- Closes the top of a small camera box on a vehicle's deck. Rain and hose water, IP55.
- The box is square, 132 mm across, with its corners cut off by 34 mm; it has a round opening of 100 mm.
- Eight M5 screws on a 114 mm circle, in four pairs. Each pair sits at the middle of a side, its screws 24° apart.
- A solid rubber gasket of the box's outline lies between, 1.2 mm thick, squeezed to 1 mm. Allow about 1 MPa of push from it.
- The lid must keep that squeeze between the pairs too.
- Hands touch its edge.
- Needed: 100 a year.

Since the screws stand in pairs, the lid has to bridge 62 mm from pair to pair without letting the rubber relax. That sets its thickness.

Take the strip over the 16 mm wall as a beam. The rubber pushes with 16 N per mm. In 8 mm aluminium the strip bows by 5 × 16 × 62⁴ / (384 × 70,000 × 683) = 0.06 mm, less than a third of the 0.2 mm squeeze. A 4 mm lid would bow eight times as much, 0.5 mm, and open the joint.

So the lid is a flat 8 mm plate of 5052-H32, laser-cut to the outline of the box. Its corners have 3 mm radii, and eight plain 5.5 mm holes take the screws. It needs no rim, recess or thread, because the gasket lies on a flat face and the screws hold in the deck below.

The laser would leave the outline sharp above and below, where hands touch it. So both edges are broken by 0.5 mm all round after cutting. The lower one still leaves the gasket 15.5 mm of the 16 mm wall.

The model, in build123d:

```python
"""Box lid."""

import math
from build123d import *

SIDES = (-1, 1)  # right, left
REAR_BOX = 132
REAR_BOX_CHAMFER = 34
REAR_BOX_PCD = 114
LID_T, LID_PAIR = 8, 24  # degrees between the screws of a pair
CLEAR = {3: 3.4, 4: 4.5, 5: 5.5, 6: 6.6, 8: 9, 10: 11, 12: 13.5}  # ISO 273 clearance holes


def sketch(corners, plane=Plane.XY):
    """A polygon. A corner's third number is its radius or, if negative, its chamfer."""
    area = sum(a[0] * b[1] - a[1] * b[0] for a, b in zip(corners, [*corners[1:], corners[0]]))
    with BuildSketch(plane) as face:
        Polygon(*[c[:2] for c in (corners if area > 0 else corners[::-1])], align=None)
        for size in sorted({c[2] for c in corners if len(c) > 2 and c[2]}):
            picked = [face.vertices().sort_by_distance((*c[:2], 0))[0] for c in corners if c[2:] == (size,)]
            fillet(picked, size) if size > 0 else chamfer(picked, -size)
    return face.sketch


def polar(r, angle):
    return r * math.cos(math.radians(angle)), r * math.sin(math.radians(angle))


def circle_of(pcd, count, start=0):
    return [polar(pcd / 2, start + 360 * k / count) for k in range(count)]


def holes(places, diameter, z=0):
    """Through holes in the part that is being built, which lies about z. A thread stands at its major diameter."""
    with Locations((0, 0, z)), Locations(*places):
        Hole(diameter / 2)


REAR_BOX_SCREWS = [place for s in SIDES for place in circle_of(REAR_BOX_PCD, 4, s * LID_PAIR / 2)]
REAR_BOX_PLAN = [(a * u, b * v, 3) for a, b, flip in ((1, 1, 1), (-1, 1, -1), (-1, -1, 1), (1, -1, -1))
                 for u, v in ((REAR_BOX / 2, REAR_BOX / 2 - REAR_BOX_CHAMFER), (REAR_BOX / 2 - REAR_BOX_CHAMFER, REAR_BOX / 2))[::flip]]
whip = False

with BuildPart() as lid:
    extrude(sketch(REAR_BOX_PLAN), LID_T)
    ends = lid.edges().group_by(Axis.Z)
    chamfer(ends[0] + ends[-1], 0.5)  # hands touch the outline
    holes(REAR_BOX_SCREWS, CLEAR[5])
    if whip:
        holes([(0, 0)], 8)

result = lid.part
```
